The front wheel of a mower's rubber track slides along a steel beam to tension the track. An M10 screw, parallel to the beam, pushes the outer end of the wheel's axle forward from behind. This part anchors that screw to the beam.

- The screw's axis runs 19.4 mm outside the beam's flat, upright face.
- The face extends 25 mm below the axis and at least 60 mm above it.
- An M10 nut, 16 mm across flats, bears on each side of the part, and both are turned with an open spanner.
- Load: up to 1,600 N along the screw, at the track's peak pull in reverse.
- Nothing may stand more than 40 mm out from the face.
- Mud and wet grass pack around it.
- 2,000 a year, two per machine.

The screw pushes back on the part 19.4 mm away from the beam, so the part is a short bracket bent at its root. The moment is 1,600 N x 19.4 mm, or 31 N m. A plate 6 mm thick and 44 mm high has a section modulus of 264 mm3 there, which gives 118 MPa, about half of S235's yield. At 44 mm high, the plate also stays 3 mm inside the beam's lower edge, leaving space for the weld.

It stands 32 mm out. That puts 12.6 mm of plate beyond the screw's axis, so the nuts, 9.2 mm to their corners, bear fully. The hole is 10.5 mm to let the screw find its line. The two outer corners are rounded to 8 mm because they stick out beside the track. The piece is a plain laser-cut blank with no bend, welded along its 44 mm edge.

CAD program (CadQuery, mm):

```python
"""Draw lug."""

import cadquery as cq

LINK = 6
BEAM_Y = 422
SLIDER_Y = BEAM_Y + 0.4
SLIDER_OUT = 32
DRAW_OFFSET = 19

thickness = LINK
holes = [(0, SLIDER_Y - BEAM_Y + DRAW_OFFSET, 10.5)]

plate = (
    cq.Workplane("XY")
    .box(44, SLIDER_OUT, thickness, centered=(True, False, True))
    .edges("|Z and >Y")
    .fillet(8)
)
for x, y, d in holes:
    plate = plate.faces(">Z").workplane(origin=(x, y, 0)).hole(d)

result = plate
```
